- Keeps two battery packs from sliding fore and aft on a drone. One stands before them and one behind; straps hold them down.
- Packs, side by side: 178 mm wide over both, 60 mm high, 1.5 kg each. They rest 1 mm above a flat tray.
- Datum: the packs' end face and the middle of their width.
- The tray reaches 17 mm past that face. It is held to a moulded tank by M4 screws 7.5 mm from the face and 60 mm either side of the middle. The tank's shrinkage moves the threads by up to 0.7 mm.
- Load: 90 N on one stop, from both packs at 3 g.
- Packs are lifted over the stop by hand at each swap.
- Spray drift; 800 a year.

A low wall with a foot is all that this needs, and standard angle has that shape already. I saw 170 mm from 15.88 x 15.88 x 1.6 mm 6063 angle, drill two holes and anodise it. No tool is needed.

The upright's plain back faces the packs, 1 mm from them, and covers the lowest 14 mm of their ends. That stops a slide, yet a pack needs lifting by only 15 mm. Even with all 90 N at the top edge, the upright has about 20 MPa at its root.

Left as sawn, the upright's top edge and its two top corners would be square and sharp, and could cut a hand or a pack's wrapping at a swap. So both corners are rounded to 3 mm and all outside edges broken by 0.5 mm; a file does it, before the angle is anodised.

The foot points away from the packs, so the screws can be reached with packs in place. It uses the tray's own M4 screws. The holes are 5.5 mm, under washers, to take up the tank's shrinkage. They lie 6.5 mm from the back, where a 9 mm washer just clears the upright.

The part in build123d (millimetres):

```python
"""Battery stop. An angle whose back, at y = 0, faces the packs."""

from build123d import *

STOP_W = 15.875
STOP_T = 1.6
STOP_L = 170
STOP_HOLE_Y = 6.5
TRAY_SCREW_X = 60
TRAY_HOLE_D = 5.5
CORNER_R, EDGE_BREAK = 3, 0.5  # filed before anodising: hands and packs pass over the upright

with BuildPart() as stop:
    with BuildSketch(Plane.YZ):
        Polygon((0, 0), (STOP_W, 0), (STOP_W, STOP_T), (STOP_T, STOP_T), (STOP_T, STOP_W), (0, STOP_W), align=None)
    extrude(amount=STOP_L / 2, both=True)
    fillet(stop.edges().filter_by(Axis.Y).group_by(Axis.Z)[-1], CORNER_R)
    middles = [(e, e @ 0.5) for e in stop.edges()]
    # All outside edges: not the angle's root, nor the lines where the round corners run out
    chamfer([e for e, m in middles if abs(m.Y - STOP_T / 2) > 0.1 and (m - Vector(0, STOP_T, STOP_T)).length > 0.1], EDGE_BREAK)
    with Locations((-TRAY_SCREW_X, STOP_HOLE_Y), (TRAY_SCREW_X, STOP_HOLE_Y)):
        Hole(TRAY_HOLE_D / 2)

result = stop.part
```
